The cylinder of an air-driven nipper needs a rear closure that also lets the air in. Taking the cylinder's rear face as datum, its bore is 41 mm for the first 4.7 mm, with a 1 mm lead-in, then threaded M40 x 1 to 11.5 mm. At 11.5 mm the piston comes to rest against this part, and a heel on the piston, 30 mm in diameter, reaches 8 mm further back. Air at 5 to 6 bar arrives through a fitting with an R1/8 taper thread, at the rear or the side as the user prefers; a plug closes the other port. The piston sweeps 37 cm³ and should take about 0.1 s. Some users bolt the tool by its rear, on two M5 screws 30 mm apart. A mounting plate passes 22.5 mm from the axis. Yearly need: 2,000.

The pressure pushes this part out with 0.6 × π/4 × 41² = 790 N, which 5.7 mm of M40 thread carries easily. Aluminium 6061-T6, turned from bar and then milled and anodised, is enough.

An O-ring of 38 x 1.5 sits in a 38.6 mm groove, squeezed by 20%. The groove starts 1.2 mm in, so it lies wholly beyond the bore's lead-in.

Both G1/8 ports meet behind one 1.8 mm throttle, so the piston's speed is the same whichever is used. The spigot is hollowed to 32 mm across and 9.5 mm deep to take the piston's heel, and its rim is the piston's rest.

Outside, 44.5 mm clears the plate. Two flats 36 mm apart take a spanner and stop at a 3 mm collar that seats on the cylinder. The side port is on the round part between the flats, and the two M5 holes stand at 45 degrees to it.

The model, in FreeCAD:

```python
"""Cap."""

import FreeCAD as App
import Part
from FreeCAD import Vector
from math import cos, radians, sin, tan

M5 = 5
M5_CORE = 4.2
PORT = 9.73
PORT_CORE = 8.8
CAP_THREAD, CAP_PITCH = 40, 1  # M40 x 1
DRILL_POINT = 140
LEAD_IN = 0.5
SEAL_BORE = 41
THREAD_DEPTH = 11.5
CAP_D, CAP_L = 44.5, 20  # it clears the plate
CAP_FLATS, CAP_COLLAR, CAP_FLAT_R = 36, 3, 4
CAP_EDGE = 0.8
CAP_GROOVE_D, CAP_GROOVE_W, CAP_GROOVE_Z = 38.6, 2.1, 1.2  # the groove begins beyond the housing's lead-in
CAP_PILOT_D, CAP_PILOT_W = SEAL_BORE - 0.1, 1
CAP_RELIEF_D, CAP_RELIEF_W = 38.4, 1.5
CAP_ROOM_D, CAP_ROOM_Z = 32, 2  # air room in the spigot
PORT_THREAD, PORT_DRILL = 8, 17
THROTTLE = 1.8  # both ports feed the cylinder through this hole, which sets the piston's speed
SIDE_PORT_Z, SIDE_PORT_THREAD, SIDE_PORT_DRILL, SIDE_PASSAGE = -10, 11.5, 13.5, 4
REAR_HOLES, REAR_THREAD, REAR_DRILL = 30, 12, 13.5  # two M5 for mounting by the rear face


def spun(outline):
    """A half section of (radius, z) corners, revolved about Z."""
    points = [Vector(x, 0, z) for x, z in outline]
    section = Part.Face(Part.makePolygon(points + points[:1]))
    return section.revolve(Vector(0, 0, 0), Vector(0, 0, 1), 360)


def blind_hole(d, depth, core=None, drilled=None, mouth=LEAD_IN):
    """A chamfered hole down from Z = 0 that ends in the drill's point; a tapped one goes on at its core size."""
    steps = [(d / 2, -depth)] + ([(core / 2, -depth), (core / 2, -drilled)] if core else [])
    r, z = steps[-1]
    return spun([(0, 0), (d / 2 + mouth, 0), (d / 2, -mouth), *steps, (0, z - r / tan(radians(DRILL_POINT / 2)))])


CAP_PILOT_Z = CAP_GROOVE_Z + CAP_GROOVE_W + CAP_PILOT_W  # where the pilot ends
CAP_THREAD_Z = CAP_PILOT_Z + CAP_RELIEF_W


def cap_outline():
    """The cap's outside, from the spigot's end to the collar."""
    r, root, pilot, groove = CAP_THREAD / 2, 0.7 * CAP_PITCH, CAP_PILOT_D / 2, CAP_GROOVE_D / 2
    return [(r - root, THREAD_DEPTH), (r, THREAD_DEPTH - root), (r, CAP_THREAD_Z), (CAP_RELIEF_D / 2, CAP_THREAD_Z), (CAP_RELIEF_D / 2, CAP_PILOT_Z),
            (pilot, CAP_PILOT_Z), (pilot, CAP_GROOVE_Z + CAP_GROOVE_W), (groove, CAP_GROOVE_Z + CAP_GROOVE_W), (groove, CAP_GROOVE_Z),
            (pilot, CAP_GROOVE_Z), (pilot, 0), (CAP_D / 2, 0)]


r, room = CAP_D / 2, CAP_ROOM_D / 2
origin = Vector(0, 0, 0)
rear_hole = blind_hole(M5, REAR_THREAD, M5_CORE, REAR_DRILL).rotated(origin, Vector(1, 0, 0), 180)
rear_port = blind_hole(PORT, PORT_THREAD, PORT_CORE, PORT_DRILL, mouth=0.3).rotated(origin, Vector(1, 0, 0), 180)
side_port = blind_hole(PORT, SIDE_PORT_THREAD, PORT_CORE, SIDE_PORT_DRILL, mouth=0.6).rotated(origin, Vector(0, 1, 0), -90)

cap = spun([*cap_outline(), (r, CAP_EDGE - CAP_L), (r - CAP_EDGE, -CAP_L), (THROTTLE / 2, -CAP_L), (THROTTLE / 2, CAP_ROOM_Z),
            (room, CAP_ROOM_Z), (room, THREAD_DEPTH - LEAD_IN), (room + LEAD_IN, THREAD_DEPTH)])

# spanner flats
flat = Part.makeBox(2 * CAP_D, CAP_D, 2 * CAP_L, Vector(-CAP_D, CAP_FLATS / 2, -CAP_COLLAR - 2 * CAP_L))
corner = Vector(0, CAP_FLATS / 2, -CAP_COLLAR)
flat = flat.makeFillet(CAP_FLAT_R, [e for e in flat.Edges if e.CenterOfMass.distanceToPoint(corner) < 0.01])
cap = cap.cut(flat)
cap = cap.cut(flat.rotated(origin, Vector(0, 0, 1), 180))

cap = cap.cut(rear_port.translated(Vector(0, 0, -CAP_L)))
for angle in (45, 225):
    a = radians(angle)
    cap = cap.cut(rear_hole.translated(Vector(REAR_HOLES / 2 * cos(a), REAR_HOLES / 2 * sin(a), -CAP_L)))

side = Vector(-r, 0, SIDE_PORT_Z)
cap = cap.cut(side_port.translated(side))
cap = cap.cut(Part.makeCylinder(SIDE_PASSAGE / 2, r, side, Vector(1, 0, 0)))

result = cap.removeSplitter()
Part.show(result)
```
